Turning this knob by about 245° moves an imaging probe through its whole stroke. It sits on a ground 6 mm shaft that comes out of the side of a round neck. Distances count from the neck's axis plane along the shaft: the neck's surface reaches 42.5 mm and the shaft ends at 51 mm. Round the shaft the neck has a counterbore of 9.3 mm, with its floor at 36 mm. In it lies an O-ring, 2 mm thick, that brakes the shaft; your part must keep it from creeping out, without pressing on it (it needs 2.5 mm of depth). The shaft has about 0.6 mm of end play each way from the place given here. The shaft takes about 0.28 N m. The knob must come off for service and must not work loose. Gloved, wet fingers; disinfectant. One per head, 150 a year.

At 0.28 N m a grip of 15 mm radius asks 19 N from the fingers, which a wet glove can give. So the knob is 30 mm across, turned from aluminium 6061-T6. The grip runs from 43.5 to 58 mm, its last 4 mm tapering, and leaves 1 mm to the neck.

A hub of 8.6 mm reaches down into the 9.3 mm counterbore and stops at 39.2 mm. That leaves the O-ring 3.2 mm: it can't creep out. A push on the knob takes up the shaft's end play and still leaves 2.6 mm, so the O-ring isn't pinched. A hub that stopped at 38.6 mm would then leave only 2.0 mm, 0.5 mm too little.

The 6 mm bore is blind. The shaft's end meets its floor at 51 mm, which sets the knob's height during fitting and keeps water off the shaft's end. An M4 set screw at 48 mm holds it, through about 12 mm of thread in the thick part of the grip, so there is plenty of room for thread lock.

CAD program (build123d, mm):

```python
"""Probe knob."""

import math
from types import SimpleNamespace as Sizes
from build123d import *

Y = Vector(0, 1, 0)
Z = Vector(0, 0, 1)
ADD = Mode.ADD
CUT = Mode.SUBTRACT
PITCH = {2: 0.4, 2.5: 0.45, 3: 0.5, 4: 0.7, 5: 0.8, 6: 1, 8: 1.25, 10: 1.5, 12: 1.75, 16: 2}  # ISO 261, coarse
EDGE = 0.5  # lead-in chamfer of turned edges


def point(place, p):
    return (place * Pos(Vector(p))).position


def direction(place, v):
    return point(place, v) - place.position


def outline(points, inset=0):
    """A face through (x, y) or (x, y, corner radius), counter-clockwise, moved in by inset."""
    spots, runs = [Vector(p[0], p[1]) for p in points], []
    for k, spot in enumerate(spots):
        a, b = (spot - spots[k - 1]).normalized(), (spots[(k + 1) % len(spots)] - spot).normalized()
        turn = math.atan2(a.cross(b).Z, a.dot(b))
        side, inward = math.copysign(1, turn), Z.cross(a + b).normalized()
        spot += inward * (inset / math.cos(turn / 2))
        r = max(points[k][2] - side * inset, 0) if len(points[k]) > 2 and points[k][2] else 0
        reach = r * math.tan(abs(turn) / 2)
        runs.append((spot - a * reach, spot + inward * (side * r * (1 / math.cos(turn / 2) - 1)), spot + b * reach, r))
    edges = []
    for before, (start, middle, end, r) in zip(runs[-1:] + runs, runs):
        edges += [Edge.make_line(before[2], start)] if (start - before[2]).length > 1e-6 else []
        edges += [Edge.make_three_point_arc(start, middle, end)] if r else []
    return Face(Wire(edges))


def broken(profile, edge=EDGE):
    """A turned profile (r, z), counter-clockwise, with a chamfer on each square outside corner."""
    out = []
    for k, (r, z) in enumerate(profile):
        a, b = Vector(r, z) - Vector(*profile[k - 1]), Vector(*profile[(k + 1) % len(profile)]) - Vector(r, z)
        size = min(edge, round(min(a.length, b.length) * 0.4, 1))
        a, b = a.normalized(), b.normalized()
        sharp = r > 0 and size > 0 and a.cross(b).Z > 0.9
        out += [(r - a.X * size, z - a.Y * size), (r + b.X * size, z + b.Y * size)] if sharp else [(r, z)]
    return out


def turned(profile, edge=EDGE, mode=ADD, at=Location()):
    """Revolves a profile (r, z) about z."""
    revolve(at * (Plane.XZ * outline(broken(profile, edge) if edge else profile)), Axis(at.position, direction(at, Z)), mode=mode)


def hole(at, along, d, depth, **more):
    """A hole, d across to its depth. thread: tapped so deep; sink: countersunk to that diameter; recess: a counterbore (d, depth); blind: it ends in the drill's point."""
    return Sizes(**{"at": Vector(at), "along": Vector(along).normalized(), "d": d, "depth": depth, "thread": 0, "pitch": 0, "sink": 0, "recess": None, "blind": False, "reamed": False, **more})


def tapped(at, along, m, length, through=False, pitch=0):
    pitch = pitch or PITCH[m]
    return hole(at, along, m, length if through else length + 3 * pitch, thread=length, pitch=pitch, blind=not through)


def drill(holes, lead=0.5):
    """Cuts the holes, each from a little above its mouth."""
    tools = []
    for h in holes:
        r, core = h.d / 2, (h.d - h.pitch) / 2
        mouth = [(h.recess[0] / 2, -lead), (h.recess[0] / 2, h.recess[1]), (r, h.recess[1])] if h.recess else [(h.sink / 2 + lead, -lead), (r, h.sink / 2 - r)] if h.sink else [(r, -lead)]
        floor = [(r, h.thread), (core, h.thread)] if h.thread and h.blind else []
        floor += [(core, h.depth), (0, h.depth + 0.6 * core)] if h.blind else [(r, h.depth), (0, h.depth)]
        tools.append(Solid.revolve(Plane.XZ * outline([(0, -lead), *mouth, *floor]), 360, Axis.Z).moved(Location(Plane(h.at, z_dir=h.along))))
    if tools:
        add(tools, mode=CUT)


KNOB_SEAT = 36
KNOB_SCREW = 48
PROBE_KNOB = [(3, KNOB_SEAT + 3.2), (4.3, KNOB_SEAT + 3.2), (4.3, 43.5), (15, 43.5), (15, 54), (13, 58), (0, 58), (0, 51), (3, 51)]  # the hub leaves the O-ring 2.6 mm even with the knob pushed in
PROBE_KNOB_HOLES = [tapped((0, -15, KNOB_SCREW), Y, 4, 12.8, True)]
profile = PROBE_KNOB
holes = PROBE_KNOB_HOLES
edge = EDGE

with BuildPart() as part:
    turned(profile, edge)
    drill(holes)

result = part.part
```
